- This is the body of a toy quadcopter: it gives the look of a twin-fin fighter jet, acts as bumper and stands on the floor.
- Datum: floor under the rotor pattern's middle, nose to -y, millimetres.
- Four 45 mm propellers turn at about z = 33, on axes at x = ±42.5 and y = ±50. Nothing flat may reach them edge-on.
- Below it lies a frame. Its deck is 28 x 46, centred at y = 3, with its top at z = 20. Arms 4 wide run to the motors, tops at z = 25. Posts of 3.6 rise at (±10.7, ±14). Two lamps at (±17, 21.5) have legs up to z = 25, with wires running inward.
- A 20 x 30 circuit board at z = 30.5 needs room in the middle.
- A cover 28 x 34.6 overall closes the back, its flange's underside at z = 37.1. Its bosses, 5.4 across, sit over the posts and reach down to z = 33 at the front and z = 34 at the rear.
- The motor holders end 7.5 above the floor.
- Overall limits: 280 long, 210 wide, 70 high, 12 g.
- It takes falls of 1 m onto hard floors, 200,000 toys a year.

A bumper of 12 g at this size has to be foam. I choose EPP beads, steam moulded in a two-part chest: it springs back after a knock, and about 160 cm³ at 60 g/l weighs 9.6 g.

The mould parts at the widest line, z = 28, and opens along the ducts. These are 51.6 across there and widen by 1.5° both ways, which leaves 3.3 at the blade tips and 14 of foam between neighbouring ducts. The outline stays at least 13 outside every propeller disc.

Three tapered legs, one under the nose and two under the fins, keep the motor holders off the floor and crush in a fall. The belly and the cover's bed are each moulded 0.3 proud, so frame and cover squeeze the foam and it can't rattle. Slots 4.15 wide take the arms. Pockets under wings and tail save weight. Panel lines 0.6 deep draw the jet's skin.

CAD program (build123d, mm):

```python
"""Airframe."""

import functools
import math
from build123d import *

ROTOR_X, ROTOR_Y = 42.5, 50
ROTORS = [(ROTOR_Y, -90), (ROTOR_X, 0), (ROTOR_Y, 90), (ROTOR_X, 180)]  # reach and bearing: front, port, rear, starboard
DUCT_D, DUCT_DRAFT = 51.6, 1.5
WAIST = 28  # height of the widest line, where the foam mould parts
FOAM_DRAFT, EDGE_DRAFT, EDGE_R = 1.5, 4, 1.6
FOAM_GRIP = 0.3  # the foam is squeezed this far by the cover's flange and by the frame's deck
PLANFORM = [(0, -107.5, 5), (31.3, -77.5, 4), (45, -42.5, 3), (91.5, -9, 5), (91.5, 21.5, 4), (81, 32, 4), (39, 46, 2.3),
            (39, 50.5, 2.3), (59, 65.5, 3), (59, 90, 2.5), (15, 84, 4), (8, 87.5, 4)]  # x, y, corner radius
CROWN_X = [0, 13, 20, 28, 44, 62, 96]
CROWN = {-114: [5.4, 5.0, 4.4, 3.8, 3.0, 2.8, 2.6],  # y: height of the skin over the waist at each CROWN_X
         -78: [7.6, 7.0, 5.9, 4.5, 3.4, 3.0, 2.7],
         -42: [9.6, 8.8, 7.6, 5.7, 4.2, 3.6, 2.9],
         -6: [10.3, 9.9, 8.7, 6.5, 4.6, 3.8, 3.0],
         30: [9.9, 9.4, 8.2, 6.2, 4.6, 3.8, 3.0],
         66: [7.0, 6.6, 5.8, 5.0, 4.3, 3.7, 3.0],
         102: [4.4, 4.4, 4.2, 3.8, 3.6, 3.4, 3.0]}
BELLY_BASE, BELLY_SHARE = 1.7, 0.6  # the underside lies this deep, plus this share of the crown
HALF_OVAL = [(-1, 0), (-0.98, 0.62), (-0.42, 1.29), (0.42, 1.29), (0.98, 0.62), (1, 0)]  # poles of a unit section, drafted at the waist
NOSE = [(-156.5, 1.0, 0.9, 0.9), (-155.6, 2.6, 2.3, 2.2), (-153.5, 4.2, 3.8, 3.6), (-150, 5.6, 5.1, 4.7), (-145, 6.9, 6.5, 5.6), (-138, 8.3, 8.2, 6.4),
        (-128, 9.6, 10.3, 7.1), (-116, 10.8, 12.1, 7.6), (-104, 11.5, 13.1, 7.8), (-93, 11.4, 13.4, 7.8), (-82, 10.4, 13.2, 7.8),
        (-70, 8.6, 12.6, 7.6)]  # y, half width, height over and depth under the waist
CANOPY_Y, CANOPY_L, CANOPY_W, CANOPY_RISE = -112, 54, 17, 0.6
ZIGZAG, ZIGZAG_W = [(0, -143.4), (2.4, -141.2), (5, -143.6), (7, -141.8), (10, -143.6)], 2
NACELLE = [(64, 12.6, 9.2, 8.4), (75, 11.0, 9.4, 8.8), (85, 8.6, 8.7, 8.1), (92, 6.8, 6.8, 6.8)]  # as NOSE
NACELLE_X = [14, 12.8, 11.3, 11]  # the middle of each of its sections
NOZZLE_D, NOZZLE_END, NOZZLE_R, NOZZLE_SEAM_Y = 10, 96.5, 1.2, 89.5
SPINE = [(7.3, 39.5), (7.9, 38.8), (9.3, 38.8), (9.9, 38.1)]  # stepped ridge: half width, height
SPINE_L = 60
PAD_H, PAD_DRAFT = 4, 8  # the flat of the belly that lies on the deck
FIN_X = 32.3
PLINTH = [(WAIST + 1, FIN_X, 53, 10.7, 49), (39, FIN_X, 53, 10.1, 47.6)]  # height, x, y, width, length
FIN = [(37, 29.8, 76, 8.8), (60, 44, 62, 6.2)]  # root and tip: height, leading edge, trailing edge, thickness
FIN_R, FIN_MARK_D, FIN_MARK_Y = 1.2, 3.4, 48.5
MAIN_LEG = [(WAIST - 1, 35.3, 34.8, 15.4, 13), (3, 35.2, 35.5, 12.8, 10), (0, 34.8, 35.5, 9.5, 7)]  # as PLINTH
NOSE_LEG = [(WAIST - 4, 0, -91, 10, 14), (3, 0, -91, 8, 10), (0, 0, -91, 6, 8)]
LEG_R = 2.5
LINE_W, LINE_DEPTH, TRIM_W, VENT_D = 1.5, 0.6, 1, 1
PANEL_LINES = [[(63, -14), (63.2, -25), (29.2, -50.2), (28.6, -42.2), (42.7, -28.4), (50.5, -34.4)],
               [(64, -9.7), (76, -16.5), (83.8, -10.7), (84, -2), (66, -0.6)],
               [(84, -2), (87, 3), (87, 18.8), (77.7, 28.8), (43.6, 40), (43.6, 30.8), (54.8, 27.5), (77.3, 20), (87, 9.8)],
               [(54.8, 27.5), (54.8, 36.3)], [(77.3, 20), (77.7, 28.8)], [(54.8, 32.2), (77.5, 24.9)],
               [(11.4, -69), (14.4, -81.8), (13.5, -82.8), (14.4, -87.6), (15.8, -88.4), (22.8, -81.8), (22.6, -79.6), (17.7, -77.6),
                (17.2, -74.8), (23.2, -70.4), (21.6, -61)],
               [(39, 80.5), (51, 82.2), (51, 72), (39, 65), (39, 80.5)]]
TRIM_LINES = [[(24, 82.5), (56.2, 86.9), (56.2, 66.9), (36, 51.8)]]
POCKETS = [(WAIST - 2, [(73, -9), (86.5, -5), (86.5, 19.5), (78, 27.5), (52, 35.5), (52, 31), (66, 21.5), (73, 8)]),  # roof, outline
           (WAIST - 2, [(30, 58), (39, 58), (54, 68.5), (54, 84), (30, 80.5)]),
           (WAIST - 0.5, [(18.5, -24.5), (21, -22.5), (31, -29), (41, -31.5), (31.5, -41), (25, -31.5)])]  # they lighten the foam from below
STEAM_VENTS = [(33, -62), (26.5, -75.5), (21, -28), (60, -23.5), (68, -19.5), (89, 8), (80, -6), (64, 23), (45, 75),
               (30.5, -54), (15, -91), (72, -21), (82, 6.5), (73, 13), (47, 64), (53.5, 69.5)]
COVER_W, COVER_L, COVER_WALL, EAR_R, EAR_BLEND, COVER_PLAY = 24.4, 34, 1, 3.3, 1, 0.15
POST_X, POST_Y = 10.7, 14
COVER_TOP, FLANGE_TOP = SPINE[0][1], SPINE[-1][1]
COVER_SEAT = FLANGE_TOP - COVER_WALL
COVER_BOSS_D = 5.4
HEAD_SEAT = 36
SPIGOT_H = 1
KEY_STEP = 1  # the front bosses are this much longer, and their posts shorter: turned round, the cover doesn't seat
ARM_W = 4
ARM_Z = 20
ARM_TOP = 25
TUB_W = 28
TUB_L = 46
TUB_R = 1.5
POST_D = 3.6
LAMP_X = 17
LAMP_Y = 21.5
LAMP_ROOM_D, LAMP_ROOM_TOP, LAMP_WAY_END = 4.6, 27, (8, 16.5)
WELL_W, WELL_L, UNDER_WELL = 21, 32.6, (22.4, 38)  # the board's well in the foam, and the room under it; both leave walls of 5
UP = [0, 0, 1]
HANG = (Align.CENTER, Align.CENTER, Align.MAX)
POSTS = [(sx * POST_X, sy * POST_Y) for sx in (1, -1) for sy in (-1, 1)]
POST_TOPS = [(x, y, HEAD_SEAT - COVER_WALL - (KEY_STEP if y < 0 else 0)) for x, y in POSTS]
LAMPS = [(LAMP_X, LAMP_Y), (-LAMP_X, LAMP_Y)]


def level(z):
    return Plane.XY.offset(z)


def station(y):
    return Plane.XZ.offset(-y)


def rotor_place(k, z=0.0):
    """On the axis of rotor k, with x pointing away from the middle."""
    reach, bearing = ROTORS[k]
    return Rot(0, 0, bearing) * Pos(reach, 0, z)


def both_sides(half):
    """A symmetric row of points from its +x half, which begins on the centre line."""
    return [(-x, *rest) for x, *rest in half[:0:-1]] + list(half)


def strokes(lines, width):
    """Lines of one width along rows of points."""
    with BuildSketch() as sketch:
        for line in lines:
            for (x0, y0), (x1, y1) in zip(line, line[1:]):
                with Locations(((x0 + x1) / 2, (y0 + y1) / 2)):
                    SlotCenterToCenter(math.hypot(x1 - x0, y1 - y0), width, rotation=math.degrees(math.atan2(y1 - y0, x1 - x0)))
    return sketch.sketch


@functools.cache
def lens():
    """The swelling of wings and body, before the planform is cut from it."""
    with BuildPart() as part:
        for y, heights in CROWN.items():
            row = both_sides(list(zip(CROWN_X, heights)))
            with BuildSketch(station(y)):
                with BuildLine():
                    top, under = (Edge.make_spline([(x, base + h * share) for x, h in row], parameters=[x for x, _ in row])
                                  for base, share in ((WAIST, 1), (WAIST - BELLY_BASE, -BELLY_SHARE)))
                    add([top, under])
                    Line(top @ 0, under @ 0)
                    Line(top @ 1, under @ 1)
                make_face()
        loft()
    return part.part


def pod(rows, middles=None, shrink=0.0):
    """A streamlined body whose sections are half ovals over and under the waist."""
    with BuildPart() as part:
        for (y, half, over, under), x in zip(rows, middles or [0] * len(rows)):
            with BuildSketch(station(y)):
                with BuildLine():
                    for height in (over - shrink, shrink - under):
                        Bezier(*[(x + u * (half - shrink), WAIST + v * height) for u, v in HALF_OVAL])
                make_face()
        loft()
    return part.part


def wing():
    """Strakes, wings and tailplanes in one slab, with their panel lines."""
    corners = both_sides(PLANFORM)
    with BuildPart() as part:
        with BuildSketch(level(WAIST)) as plan:
            Polygon(*[(x, y) for x, y, _ in corners], align=None)
            for x, y, radius in corners:
                fillet(plan.vertices().sort_by_distance((x, y, 0))[0], radius)
        extrude(amount=12, taper=EDGE_DRAFT)
        mirror(about=level(WAIST))
        add(lens(), mode=Mode.INTERSECT)
        skins = part.faces().sort_by(SortBy.AREA)[-2:]
        fillet([edge for skin in skins for edge in skin.edges()], EDGE_R)
        with BuildPart(mode=Mode.SUBTRACT):
            with BuildSketch(level(WAIST)):
                add(strokes(PANEL_LINES, LINE_W))
                add(strokes(TRIM_LINES, TRIM_W))
                with Locations(*STEAM_VENTS):
                    Circle(VENT_D / 2)
                mirror(about=Plane.YZ)
            extrude(amount=12)
            add(Pos(0, 0, -LINE_DEPTH) * lens(), mode=Mode.SUBTRACT)
    return part.part


def nose():
    """The nose with its raised canopy, and the saw-tooth joint of the radome."""
    skin = pod(NOSE)
    with BuildPart() as part:
        add(skin)
        with BuildPart():
            with BuildSketch(level(WAIST + 1)):
                with Locations((0, CANOPY_Y)):
                    Ellipse(CANOPY_W / 2, CANOPY_L / 2)
            extrude(amount=20)
            add(Pos(0, 0, CANOPY_RISE) * skin, mode=Mode.INTERSECT)
        with BuildPart(mode=Mode.SUBTRACT):
            with BuildSketch(level(WAIST)):
                add(strokes([both_sides(ZIGZAG)], ZIGZAG_W))
            extrude(amount=12, both=True)
            add(pod(NOSE[1:], shrink=LINE_DEPTH), mode=Mode.SUBTRACT)
    return part.part


def tower(rows, radius=LEG_R):
    """A tapering block through rounded rectangles."""
    with BuildPart() as part:
        for z, x, y, width, length in rows:
            with BuildSketch(level(z)):
                with Locations((x, y)):
                    RectangleRounded(width, length, radius)
        loft(ruled=True)
    return part.part


def tail_side():
    """One fin on its plinth, the leg under it, and one dummy exhaust."""
    with BuildPart() as fin:
        for z, front, back, thickness in FIN:
            with BuildSketch(level(z)):
                with Locations((FIN_X, (front + back) / 2)):
                    Rectangle(thickness, back - front)
        loft(ruled=True)
        fillet(fin.edges().group_by(Axis.Z)[1] + fin.edges().group_by(Axis.Z)[2], FIN_R)
        with Locations((FIN_X, FIN_MARK_Y, FIN[1][0])):  # mark of the filling gun
            Cylinder(FIN_MARK_D / 2, LINE_DEPTH / 2, align=HANG, mode=Mode.SUBTRACT)
    with BuildPart() as plinth:
        add(tower(PLINTH, FIN_R))
        fillet(plinth.edges().group_by(Axis.Z)[-1], FIN_R / 2)
    with BuildPart() as nacelle:
        add(pod(NACELLE, NACELLE_X))
        with BuildPart(mode=Mode.SUBTRACT):
            with Locations((NACELLE_X[-1], NOZZLE_SEAM_Y, WAIST)):
                Box(2 * NOZZLE_D, TRIM_W, 2 * NOZZLE_D)
            add(pod(NACELLE, NACELLE_X, LINE_DEPTH), mode=Mode.SUBTRACT)
    with BuildPart() as nozzle:
        with BuildSketch(station(NACELLE[-2][0])):
            with Locations((NACELLE_X[-1], WAIST)):
                Circle(NOZZLE_D / 2)
        extrude(amount=NACELLE[-2][0] - NOZZLE_END)
        fillet(nozzle.edges().sort_by(Axis.Y)[-1], NOZZLE_R)
    return [plinth.part, fin.part, tower(MAIN_LEG), nacelle.part, nozzle.part]


def spine_section(drop=0.0, base=WAIST + 2):
    """The stepped ridge that runs along the back, over foam and cover alike."""
    steps = [(x - drop / 2, z - drop) for x, z in SPINE]
    half = steps + [(steps[-1][0] + 0.1, base)]
    with BuildSketch() as sketch:
        Polygon(*half[::-1], *[(-x, z) for x, z in half], align=None)
    return sketch.sketch


def cover_outline(play=0.0):
    with BuildSketch() as sketch:
        Rectangle(COVER_W + 2 * play, 2 * POST_Y)
        Rectangle(2 * POST_X, COVER_L + 2 * play)
        with Locations(*POSTS):
            Circle(EAR_R + play)
        fillet([v for v in sketch.vertices() if abs(v.Y) < POST_Y], EAR_BLEND)
    return sketch.sketch


def airframe_openings():
    with BuildPart() as part:
        # ducts, narrowest at the waist
        with BuildSketch(level(WAIST)):
            with Locations(*[rotor_place(k) for k in range(4)]):
                Circle(DUCT_D / 2)
        extrude(amount=16, both=True, taper=-DUCT_DRAFT)
        # from above: the board's well, the cover's bed and its bosses
        with BuildSketch(level(WAIST)):
            RectangleRounded(WELL_W, WELL_L, 1)
        extrude(amount=14, taper=-FOAM_DRAFT / 2)
        with BuildSketch(level(WAIST)):
            with Locations(*POSTS):
                Circle(POST_D / 2 + COVER_PLAY)
        extrude(amount=14, both=True, taper=-FOAM_DRAFT)
        for x, y, top in POST_TOPS:
            with BuildSketch(level(top - SPIGOT_H - COVER_PLAY)):
                with Locations((x, y)):
                    Circle(COVER_BOSS_D / 2 + COVER_PLAY)
            extrude(amount=COVER_TOP - top, taper=-FOAM_DRAFT)
        with BuildSketch(level(COVER_SEAT + FOAM_GRIP)):
            add(cover_outline(COVER_PLAY))
        extrude(amount=4)
        # from below: room under the board, slots for the arms and rooms for the lamps
        with BuildSketch(level(WAIST)):
            RectangleRounded(*UNDER_WELL, TUB_R)
        extrude(amount=-14, taper=-FOAM_DRAFT / 2)
        for turn in (0, 90):
            with BuildSketch(level(ARM_TOP)):
                Rectangle(2 * ROTOR_X, ARM_W + COVER_PLAY, rotation=turn)
            extrude(amount=-10, taper=-FOAM_DRAFT)
        with BuildSketch(level(LAMP_ROOM_TOP)):
            add(strokes([[LAMPS[0], LAMP_WAY_END]], LAMP_ROOM_D))
            mirror(about=Plane.YZ)
        extrude(amount=-12, taper=-FOAM_DRAFT)
        for roof, outline in POCKETS:
            with BuildSketch(level(roof)) as pocket:
                Polygon(*outline, align=None)
                fillet(pocket.vertices(), 1.5)
                mirror(about=Plane.YZ)
            extrude(amount=-8, dir=UP, taper=-FOAM_DRAFT)
    return part.part


@functools.cache
def make_airframe():
    with BuildPart() as part:
        with BuildSketch(Plane.XZ):
            add(spine_section())
        extrude(amount=SPINE_L / 2, both=True)
        with BuildSketch(level(ARM_Z - FOAM_GRIP)):
            RectangleRounded(TUB_W, TUB_L, TUB_R)
        extrude(amount=PAD_H, taper=-PAD_DRAFT)
        tail = tail_side()
        add([wing(), nose(), tower(NOSE_LEG), *tail, *[solid.mirror(Plane.YZ) for solid in tail]])
        add(airframe_openings(), mode=Mode.SUBTRACT)
    return part.part


result = make_airframe()
```
